A drone's spray tank has a lift-out strainer hanging in its filler neck, under a screw cap. Both joints must stay tight while the spray sloshes: neck to strainer, and strainer to cap. One part should serve at both places.
- Neck rim: flat, 155 mm inside, 160 mm outside.
- Strainer: a flange about 159 mm across rests over the rim; its basket is 152 mm across just below.
- Cap: flat ceiling in a recess of 160.8 mm.
- With the cap screwed home, each gap is 2.1 mm.
- The lower one must come out with the strainer, and the upper one must stay in the cap.
- The cap is tightened by hand, many times a day.
- Crop chemicals and water.
- 4,000 a year.

Hand force on a large ring calls for something soft. I choose closed-cell foam, 3 mm thick. The 2.1 mm gap squeezes it by 30 %, enough to follow moulded faces that are not quite flat, without a hard turn of the cap.

A plain ring would have to hold by its fit alone, a touch over the cap's 160.8 mm recess and slightly under the basket's 152 mm. But foam rings of this size are die-cut to about ±0.8 mm. With an oversize of 0.1 mm in the cap and 0.4 mm on the basket, some rings would drop out of the cap or stay behind on the neck, and a larger outside would put the lower one in the way of the cap's thread. So the ring has a self-adhesive upper face, of a grade for polypropylene, from which cap and strainer are moulded: one ring sticks to the cap's ceiling, the other under the strainer's flange.

The two diameters then only have to clear. Outside it is 160 mm, so that even a ring cut 0.8 mm too large lies flat in the recess, and the cap's thread passes the lower one. Inside it is 152.8 mm, so that even a ring cut 0.8 mm too small goes over the basket without being stretched. The ring is 3.6 mm wide and covers the whole neck rim.

It has no lip or groove, so it is die-cut from sheet, which can be bought with the adhesive on. The sticky face goes up in both places, and a worn ring can be peeled off and changed by hand.

The part in build123d (millimetres):

```python
"""Cap gasket."""

from functools import cache
from build123d import *

NECK_D = 160


def outline(points, radius=0, plane=Plane.XY):
    """A polygon, with its corners rounded."""
    points = [tuple(p)[:2] for p in points]
    if sum(a[0] * b[1] - b[0] * a[1] for a, b in zip(points, points[1:] + points[:1])) < 0:
        points.reverse()
    with BuildSketch(plane) as sketch:
        Polygon(*points, align=None)
        if radius:
            fillet(sketch.vertices(), radius)
    return sketch.sketch


def turned(profile, axis=Axis.Z, mode=Mode.ADD):
    """Revolves a profile of (radius, length along the axis)."""
    plane = Plane(axis.position, z_dir=axis.direction)
    revolve(outline(profile, plane=Plane(axis.position, x_dir=plane.x_dir, z_dir=-plane.y_dir)), axis, mode=mode)


def ring(d, bore, z0, z1, lead=0, mode=Mode.ADD):
    """A tube or disc about z, with a lead-in on its outer edges."""
    outer = [(d / 2 - lead, z0), (d / 2, z0 + lead), (d / 2, z1 - lead), (d / 2 - lead, z1)] if lead else [(d / 2, z0), (d / 2, z1)]
    turned([(bore / 2, z0), *outer, (bore / 2, z1)], mode=mode)


CAP_GASKET = 3                            # its upper face is self-adhesive
CAP_SEAL = (NECK_D, NECK_D - 7.2)         # clear of the cap's thread and of the strainer's basket


@cache
def make_cap_gasket():
    with BuildPart() as gasket:
        ring(*CAP_SEAL, 0, CAP_GASKET)
    return gasket.part


result = make_cap_gasket()
```
